Outside the foam ring that carries each half roller there is a narrow strip of pool floor that nothing scrubs. Please fill it with a brush.

It goes on a plain plastic tube 75 mm across, pushed on from the end, and must hold by its own grip, because shops change it without glue or tools. Take the foam ring's outer face as the datum. A fixed fender begins 14 mm outward of it and must not be touched. The foam is 104 mm across, and the brush has to reach the tiles beside it without lifting the robot.

The roller turns both ways at about 38 rpm in chlorinated or salt water, up to 35 °C, and often dries in the sun. Yearly quantity: 80,000.

EPDM stands up to chlorine and sun. The sleeve is 12 mm long, which leaves 2 mm to the fender. Its bore is 73.4 mm, so it stretches by 2.2% on the tube and grips without glue. The base is 3.2 mm thick.

Twelve fins stand about 12 mm high and taper from some 2.5 mm at the base to 1.4 mm. That is thin enough to fold under the robot. Slack, they end at the foam's 52 mm radius; the stretch carries them 0.7 mm further, so they wipe the tile beside the foam. A slight wave stiffens each one. Between each two fins is a lower nub, 8 mm high and turned by 40°. On the tube it ends some 3 mm short of flat tile, so it only catches leaves and coarse dirt, whichever way the roller turns; the fins do the scrubbing.

It is pressed on a mandrel between four segments that draw out radially, with three fins to a segment. The fins that stand aslant to the draw bend free.

The model, in CadQuery:

```python
"""Edge brush."""

import cadquery as cq

ROLLER_R = 52
TUBE_D = 75
BRUSH_X, RING_X, EDGE_X, EDGE_END = 2.5, 95, 167, 179  # from the robot's middle: where a longer brush, the foam ring and this brush begin; this one ends 2 short of the fender, and its z = 0 is the foam's outer face
STRETCH = 1.6
BRUSH_BASE, FINS, FIN_T, FIN_WAVE = 3.2, 12, 2, 1.2
NUBS, NUB_L, NUB_H, NUB_SKEW = 4, 10, 8, 40


def fin_band(radius, left, right):
    """What lies between two lines beside a fin's wavy middle, square to the fin at that radius. A wave is 23 long, so a fin of this short brush has half a wave, a single bow."""
    half = (RING_X - BRUSH_X) / NUBS / 2
    waves = range(-1, 2 * NUBS + 1)
    band = cq.Workplane("YZ", origin=(radius, 0, 0)).moveTo(left, -half)
    for k in waves:
        band = band.threePointArc((left + FIN_WAVE * (-1) ** k, (k + 0.5) * half), (left, (k + 1) * half))
    band = band.lineTo(right, (2 * NUBS + 1) * half)
    for k in reversed(waves):
        band = band.threePointArc((right + FIN_WAVE * (-1) ** k, (k + 0.5) * half), (right, k * half))
    return band.close().val()


length = EDGE_END - EDGE_X

bore = (TUBE_D - STRETCH) / 2
base = bore + BRUSH_BASE

bands = [fin_band(r, -t / 2, t / 2) for r, t in ((base - 1, FIN_T + 0.6), (ROLLER_R - 0.05, FIN_T - 0.6))]
fin = cq.Workplane(obj=cq.Solid.makeLoft(bands, True)).intersect(
    cq.Workplane("XY").box(3 * ROLLER_R, ROLLER_R, length, centered=(True, True, False))
)

nub = (
    cq.Workplane("XY")
    .box(NUB_L, FIN_T, NUB_H + 1, centered=(True, True, False))
    .rotate((0, 0, 0), (0, 0, 1), NUB_SKEW)
    .rotate((0, 0, 0), (0, 1, 0), 90)
    .translate((base - 1, 0, length / 2))
)

sleeve = cq.Workplane("XY").circle(base).circle(bore).extrude(length)
for k in range(FINS):
    sleeve = sleeve.union(fin.rotate((0, 0, 0), (0, 0, 1), (k + 0.5) * 360 / FINS))
    sleeve = sleeve.union(nub.rotate((0, 0, 0), (0, 0, 1), k * 360 / FINS))

result = sleeve
```
